Two live terminals at 230 V leave a 500 °C heater through earthed metal, and this part guides and insulates them. Datum: the underside of the terminals' feet, which it must press upward. The blades, 4.8 x 0.5 mm and 10 mm apart, run down to 33.5 mm below the datum. Their feet turn outward 5 mm from the blade's middle, with a 0.5 mm inner bend. A clamping plate 3 mm below the datum pushes this part up and has a slot 9 mm wide and 19 long. Further down come slots 10 and 11 mm wide, the last ending 21.2 mm below the datum. The last 8 mm of each blade must stay free for a push-on receptacle. Build quantity is 10,000 a year.

It needs insulation and stiffness beside a 500 °C heater, so it is steatite, dry-pressed and fired. Every face runs straight along the press stroke, save the slots' upper rims, which are broken before firing.

The head is 3 mm thick, 12 mm wide and 22 mm long. It rests on the clamping plate with a ledge of about 1.5 mm and presses on both feet. From a foot over the head's edge to the metal is about 3.7 mm along the surface.

The shank is 8 mm wide, so it passes the 9 mm slot with 0.5 mm each side. It is 22 mm long and ends nearly 4 mm below the last metal, while 8.5 mm of blade stays free.

Each blade has a slot of 5.4 x 1.6 mm. Half of 1.6 mm just clears the bend along the slot's straight sides. At the slot's round ends the bend's corners would overlap a sharp rim by 0.13 mm and hold the foot about 0.02 mm off the head, so the upper rim is broken by 0.2 mm. That leaves the corners about 0.12 mm clear, and the foot lies flat. The thinnest wall is 1.3 mm.

CAD program (CadQuery, mm):

```python
"""Lead bush. Guides the terminals through the metal; the clamping plate presses its head onto their feet.

Origin on the head's underside, 3 mm below the underside of the feet; +z points up to them."""

import cadquery as cq

PAD_T = 3
FEED_PITCH = 10
BUSH_W = 8
BUSH_L = 22
BLADE_W = 4.8
RIM_BREAK = 0.2  # keeps the slots' round ends clear of the terminals' bends

bush = (
    cq.Workplane("XY")
    .slot2D(FEED_PITCH + BUSH_W + 4, BUSH_W + 4, 90)
    .extrude(PAD_T)
    .faces("<Z")
    .workplane()
    .slot2D(FEED_PITCH + BUSH_W, BUSH_W, 90)
    .extrude(BUSH_L)
    .faces(">Z")
    .workplane()
    .rarray(1, FEED_PITCH, 1, 2)
    .slot2D(BLADE_W + 0.6, 1.6)
    .cutBlind(-PAD_T - BUSH_L)
    # only the slots' upper rims, not the head's outer edge
    .faces(">Z")
    .edges(cq.selectors.BoxSelector((-BUSH_W / 2, -FEED_PITCH / 2 - 2, 0), (BUSH_W / 2, FEED_PITCH / 2 + 2, PAD_T + 1)))
    .chamfer(RIM_BREAK)
)

result = bush
```
